Each corner of a window cleaning robot has a bracket that holds a guide roller and an edge-sensing foot; with x outward from the roller's axis and heights from the glass, in mm, the roller is 17 across and ends at 14.3. A sleeve, 8.3 across from 14.7 to 17.6 and tapering to 7.9 near its top at 24, is pressed in from below, and through it slides a 4 mm rod whose 6 mm clip sits at 29 and must be stopped after dropping 3. Screws of 2.9 mm come down from a shell at x = -17, 8.5 to either side, where the shell seats at 40; a sensor board rests at 36.9 on a 2.2 mm screw at x = -9. The shell is 12 wide inside beyond x = 0 and wider behind, and its open nose at x = 3, 39.8 high, must be closed behind the roller. One roller may take 60 N sideways in the wet; 400,000 a year.

Everything at the corner hangs on one piece that gets knocked, so I mould it in a tough PC-PBT blend. Plain polycarbonate falls short in one way: the sleeve is about 1% larger than its bore, which keeps the socket stretched by some 0.5%, and the screws stretch their columns too. Under such lasting strain it can crack when window cleaner wets it. The blend is also tough and stands cleaners better. It shrinks a little more than polycarbonate, so the mould is cut for the blend, and the sleeve's bore comes out at its 8.2 mm.

A 2 mm base plate starts at 14.7 mm, 0.4 mm above the roller. It is 11.6 mm wide inside the shell's nose and widens to 24 mm at the screws. Two columns rise from it to the seats at 40 mm, tied together by a 1.5 mm web.

A socket on the roller's axis has an 8.2 mm bore, which grips the 8.3 mm sleeve over 2.9 mm and then tapers with it. The socket's roof lies at 26 mm, so the rod's clip lands there after exactly 3 mm. Its 4.4 mm hole lets the rod through.

A slimmer post carries the sensor board at 36.9 mm. A rounded cap of 8 mm radius closes the shell's nose and stays 0.5 mm behind the roller's 8.5 mm. Columns and sensor post are cored from below, which keeps their walls thin.

The model, in build123d:

```python
"""Corner post, of PC-PBT. Dark bracket of a corner unit; its cap closes the shell's nose."""

import math
from build123d import *

DRAFT = 1
FINE_DRAFT = 0.6
WALL = 2.5
ROOT_R = 0.6
SIDES = (1, -1)  # to either side of the x axis
PILOT = 2.3
BOSS = 6.2
SMALL_PILOT = 1.75
SMALL_BOSS = 4.8
BODY_W = 243
POD_NOSE = 3
POST_Z, CAP_R, CAP_TOP = 14.7, 8, 41.5
POST_SCREW, POST_TOP, ROOF_TOP = (-17, 8.5), 40, 26
SLEEVE_D = 8.2
SLEEVE_GRIP = 17.6
SLEEVE_TOP = 24
ROD_D = 4
CLIP_D = 6
HALL_Z = 36.9
HALL_SCREW_X = -9


def level(z):
    return Plane.XY.offset(z)


def lean(height, degrees=DRAFT):
    return height * math.tan(math.radians(degrees))


def drafted(amount, degrees=DRAFT, mode=Mode.ADD):
    """Extrudes the pending sketch up or down; its sides lean in by the draft."""
    solids = []
    for prism in extrude(amount=amount, dir=(0, 0, 1), mode=Mode.PRIVATE).solids():
        ends = prism.faces().filter_by(Plane.XY).sort_by(Axis.Z)
        root = Plane(ends[0 if amount > 0 else -1].center(), z_dir=(0, 0, math.copysign(1, amount)))
        solids.append(prism.draft([f for f in prism.faces() if f not in ends], root, degrees))
    return add(solids, mode=mode)


def pins(places, d, root, tip, degrees=FINE_DRAFT, mode=Mode.ADD):
    """Round bosses, d across at the tip and wider toward the root."""
    radii = (d / 2 + lean(abs(tip - root), degrees), d / 2)[::1 if tip > root else -1]
    with Locations(*[(x, y, (root + tip) / 2) for x, y in places]):
        return Cone(*radii, abs(tip - root), mode=mode) if degrees else Cylinder(d / 2, abs(tip - root), mode=mode)


def bores(places, d, mouth, floor, degrees=0):
    """Cored holes, d across at the floor."""
    pins(places, d, mouth, floor, degrees, Mode.SUBTRACT)


def pilots(places, mouth, floor, d=PILOT):
    """Holes for thread-forming screws, d across near the mouth."""
    bores(places, d - 2 * lean(abs(floor - mouth) - 2, FINE_DRAFT), mouth, floor, FINE_DRAFT)


def ribs(places, size, root, tip, degrees=FINE_DRAFT, mode=Mode.ADD):
    """Ribs or pockets, of that size at the root."""
    with BuildSketch(level(root), mode=Mode.PRIVATE) as plan:
        with Locations(*places):
            Rectangle(*size)
    add(plan.sketch.faces())
    return drafted(tip - root, degrees, mode)


def sharp_edges(part, z=None, where=lambda middle: True):
    """The sharp edges of a part, or those at one height or place, each with the normals of its two faces."""
    normals = {}
    for face in part.faces():
        for edge in face.edges():
            if edge.length > 0.01 and where(edge @ 0.5) and (z is None or all(abs((edge @ t).Z - z) < 0.01 for t in (0, 0.5, 1))):
                normals.setdefault(edge, []).append(face.normal_at(edge @ 0.5))
    return {edge: n for edge, n in normals.items() if len(n) == 2 and n[0].get_angle(n[1]) > 30}


def inside_corners(part, z=None, where=lambda middle: True):
    return ShapeList(edge for edge, n in sharp_edges(part, z, where).items() if part.is_inside(edge @ 0.5 + (n[0] - n[1]) * 0.05))


def rooted(features, floor, r=ROOT_R):
    """Adds ribs and bosses as far as the floor's sketch reaches, with their roots and the tall corners between them rounded."""
    z = floor.face().center().Z
    with BuildPart(mode=Mode.PRIVATE) as part:
        add(features)
        pins([(0, 0)], 2 * BODY_W, z, z - WALL, 0)
        fillet(inside_corners(part.part).filter_by(lambda e: abs((e @ 0.5).Z - z) < 0.01 or e.length > 2 * WALL), r)
        extrude(floor, BODY_W, dir=(0, 0, 1), mode=Mode.INTERSECT)
    return add(part.part)


plate_top, columns = POST_Z + 2, [(POST_SCREW[0], s * POST_SCREW[1]) for s in SIDES]
with BuildPart() as post:
    with BuildSketch(level(POST_Z)):
        Circle(CAP_R)
    drafted(CAP_TOP - POST_Z)
    fillet(post.edges().group_by(Axis.Z)[-1], 1.8)
    split(bisect_by=Plane((CAP_R, 0, CAP_TOP - 8), z_dir=(8, 0, 3.2)), keep=Keep.BOTTOM)
    split(bisect_by=Plane((POD_NOSE + 0.1, 0, POST_Z), z_dir=(1, 0, -lean(1, FINE_DRAFT))), keep=Keep.TOP)
    with BuildSketch(level(plate_top)) as plate:
        arm = [(POD_NOSE + 1, 5.8), (-7, 5.8), (-13, 12), (-20.8, 12)]
        Polygon(*arm, *[(x, -y) for x, y in arm[::-1]], align=None)
    extrude(amount=POST_Z - plate_top, dir=(0, 0, 1))
    with BuildPart(mode=Mode.PRIVATE) as socket:
        pins([(0, 0)], SLEEVE_D + 2.4, plate_top, ROOF_TOP)
    rooted(socket.part, plate.sketch)
    with BuildPart(mode=Mode.PRIVATE) as webbed:
        pins(columns, BOSS - 0.4, plate_top, POST_TOP)
        pins([(HALL_SCREW_X, 0)], SMALL_BOSS, plate_top, HALL_Z)
        ribs([(POST_SCREW[0], 0)], (1.5, 2 * POST_SCREW[1]), plate_top, ROOF_TOP)
        ribs([(-11, 0)], (13, 1.5), plate_top, SLEEVE_TOP)
    rooted(webbed.part, plate.sketch)
    bores([(0, 0)], SLEEVE_D, POST_Z, SLEEVE_GRIP)
    bores([(0, 0)], SLEEVE_D - 2 * lean(SLEEVE_TOP - SLEEVE_GRIP), SLEEVE_GRIP, SLEEVE_TOP + 0.3, DRAFT)
    bores([(0, 0)], ROD_D + 0.4, SLEEVE_TOP, ROOF_TOP)
    bores([(0, 0)], CLIP_D + 0.9, CAP_TOP, ROOF_TOP, FINE_DRAFT)
    pilots(columns, POST_TOP, POST_TOP - 9)
    bores(columns, 2.6, POST_Z, POST_TOP - 10.5, FINE_DRAFT)
    pilots([(HALL_SCREW_X, 0)], HALL_Z, HALL_Z - 7, SMALL_PILOT)
    bores([(HALL_SCREW_X, 0)], 2.2, POST_Z, HALL_Z - 8.5, FINE_DRAFT)

result = post.part
```
